- Fixed internal gear of a 10:1 planetary stage in a robot joint.
- Datum: its front face, depth rearward.
- Planets: three, 60 teeth, module 0.3, 20°, shift -0.5, at radius 11.25 mm, depth 0.2 to 4.2. They mesh with a 15-tooth sun and are 18.3 mm over the tips.
- Front neighbour: bearing outer ring, 41.8 to 44 mm. Rear neighbour: a shim, 41.5 to 43.9 mm, at depth 4.2. Both press on the gear with 1,300 to 2,400 N.
- Housing bore: 44 mm.
- Three 2.5 mm screw tips point inward to radius 21.4, at depth 1.4 and 30/150/270°; they may stop rotation but mustn't press on the gear.
- Peak load: 3.7 N m, 61 N a mesh. Body up to 90 °C, greased.
- 2,000 a year.

With a 15-tooth sun and 60-tooth planets, the ring needs 15 + 2 × 60 = 135 teeth. Their roots lie at 20.48 mm radius, which leaves 1.5 mm of wall inside the 44 mm bore.

A ring that thin would go out of round in a quench. The load doesn't call for one: contact pressure at 61 N is about 320 MPa. So I use 42CrMo4 tube already hardened to 30 HRC, turn it, broach the teeth, and apply no heat afterwards. The end faces are ground because they set the bearing stack.

Friction on those faces carries the torque: 1,300 N × 2 × 21.4 mm × 0.12 = 6.7 N m against 3.7. Three keyways, 2.6 mm wide, are the backup. Their floors lie at radius 21.1, 0.3 mm below the screw tips, and leave 0.6 mm over the roots. The outside is 43.98 mm, so the gear slides into the housing. Tooth gaps are widened by 0.02 mm for running play.

CAD program (CadQuery, mm):

```python
"""Ring gear. z runs rearward, and the gear's front face lies at z = 6.8."""

import math
import cadquery as cq

LEAD_IN = 0.3
SPIGOT_PLAY = 0.01
RADIAL_ANGLE = 30
RADIAL_HEAD_R = 26.4
RADIAL_SCREW = 5
OUTPUT_BEARING = (35, 44, 5, 38, 41.8, None)  # 6707ZZ C3
PLANET_BEARING = (3, 10, 4, 5.2, None, (11.5, 1))  # F623ZZ
SEAT_R = OUTPUT_BEARING[1] / 2
BEARING_W = OUTPUT_BEARING[2]
FACE_WIDTH = PLANET_BEARING[2]
MODULE, PRESSURE_ANGLE, SHIFT, BACKLASH, PLANET_PLAY = 0.3, 20, 0.5, 0.02, 0.2
RING_TEETH = 135
RING_TIP_R, RING_ROOT_R, RING_R = 19.85, MODULE * (RING_TEETH / 2 + 1.25 - SHIFT), SEAT_R - SPIGOT_PLAY
KEY_W, KEY_FLOOR_R = 2.6, RADIAL_HEAD_R - RADIAL_SCREW - 0.3  # the radial screws seat on their heads, and their tips key the ring gear
FRONT_BEARING_Z = 1.8
SHIM = 0.2
GEAR_FRONT = FRONT_BEARING_Z + BEARING_W
GEAR_REAR = GEAR_FRONT + FACE_WIDTH + 2 * PLANET_PLAY
RING_END = GEAR_REAR - SHIM


def polar(radius, angle):
    return radius * math.cos(math.radians(angle)), radius * math.sin(math.radians(angle))


def flank(teeth, shift, thinner, root_r, tip_r, steps):
    """(radius, degrees from the tooth's middle) up an involute flank."""
    alpha = math.radians(PRESSURE_ANGLE)
    involute = lambda a: math.tan(a) - a
    base_r = MODULE * teeth / 2 * math.cos(alpha)
    half = (math.pi / 2 + 2 * shift * math.tan(alpha) - thinner / MODULE) / teeth + involute(alpha)
    radii = [root_r + (tip_r - root_r) * k / steps for k in range(steps + 1)]
    return [(r, math.degrees(half - involute(math.acos(min(base_r / r, 1))))) for r in radii]


def tooth_gaps(depth, length, teeth, side, first):
    """The gaps all round a gear; side is one flank, as (radius, degrees from the gap's middle)."""
    left, right = ([polar(r, way * h) for r, h in side] for way in (-1, 1))
    gap = (
        cq.Workplane("XY", origin=(0, 0, depth))
        .moveTo(*left[0])
        .threePointArc(left[1], left[2])
        .threePointArc((side[-1][0], 0), right[2])
        .threePointArc(right[1], right[0])
        .close()
        .extrude(length)
        .val()
    )
    return cq.Workplane("XY").polarArray(0, first, 360, teeth).eachpoint(lambda loc: gap.moved(loc))


def ring_flank(steps):
    """The ring gear has its first gap on +x."""
    return flank(RING_TEETH, -SHIFT, -BACKLASH, RING_TIP_R - 0.02, RING_ROOT_R, steps)


gaps = tooth_gaps(GEAR_FRONT, RING_END - GEAR_FRONT, RING_TEETH, ring_flank(2), 0)

# keyways for the tips of the radial screws
keyways = (
    cq.Workplane("XY", origin=(0, 0, GEAR_FRONT))
    .polarArray(KEY_FLOOR_R + KEY_W / 2, RADIAL_ANGLE, 360, 3)
    .rect(KEY_W, KEY_W)
    .extrude(RING_END - GEAR_FRONT)
)

gear = (
    cq.Workplane("XY", origin=(0, 0, GEAR_FRONT))
    .circle(RING_R)
    .extrude(RING_END - GEAR_FRONT)
    .faces("|Z")
    .edges()
    .chamfer(LEAD_IN)
    .faces(">Z")
    .workplane()
    .hole(2 * RING_TIP_R)
    .cut(gaps)
    .cut(keyways)
)

result = gear
```
